A 4.2 kg battery slides endwise on to a drone's flat base plate and is strapped down. Something on each side has to guide it in and keep it from shifting sideways.

Datum: the plate's top, at the pack's centre. The pack is 152 mm wide, 190 mm long and 68 mm high, with edges rounded to 5 mm and a thin plastic skin that must not be cut. The plate is 3 mm thick. On each side it has countersunk holes for M3 x 10 screws from below, at x = ±81.5 and y = -55, 0 and 55. The plate's edge is at x = ±88.

A hard turn pushes the pack sideways with about 40 N. The pack is changed many times a day, in dust and damp. 600 a year.

The pack rubs along this part at every change, so I choose acetal, which slides well and doesn't scratch the skin. A plain bar does the job: sawn to length and tapped in a jig, with no mould for 600 a year.

The bar is 10 mm wide, so its inner face stands 76.5 mm from the centre and leaves the pack 0.5 mm of play on each side. It is 12 mm high. The pack's rounded edge uses up the first 5 mm and the bar's own 1 mm corner the last, so 6 mm of flat side remains to bear the 40 N. At 150 mm long it guides most of the pack's length.

The saw leaves the ends' edges sharp, and a pack that goes in askew would drag its thin skin over them. So a corner-rounding cutter takes all edges of both ends to 1 mm, like the long ones.

The three M3 holes are blind, 8.5 mm deep. The screws enter by 7 mm, and no metal tip can reach the battery.

CAD program (build123d, mm):

```python
"""Battery rail. The pack slides in between two of them, and they hold it sideways.

The origin is the bar's own middle, which sits 6 mm above the plate's top at x = 81.5 or -81.5.
"""

from build123d import *

RAIL = (10, 150, 12)
RAIL_SCREW_Y = (-55, 0, 55)
RAIL_TAP_DEPTH = 8.5


def rods(points, d, start, end, plane=Plane.XY, mode=Mode.ADD):
    """Cylinders square to the plane, from start to end along its normal."""
    with Locations(*[plane.offset((start + end) / 2).location * Pos(*p) for p in points]):
        Cylinder(d / 2, abs(end - start), mode=mode)


def holes(points, d, start, end, plane=Plane.XY):
    rods(points, d, start, end, plane, Mode.SUBTRACT)


width, length, height = RAIL
with BuildPart() as rail:
    Box(width, length, height)
    fillet(rail.edges(), 1)  # the ends' edges too: the pack's skin drags over them
    holes([(0, y) for y in RAIL_SCREW_Y], 3, -height / 2, RAIL_TAP_DEPTH - height / 2)  # M3, blind

result = rail.part
```
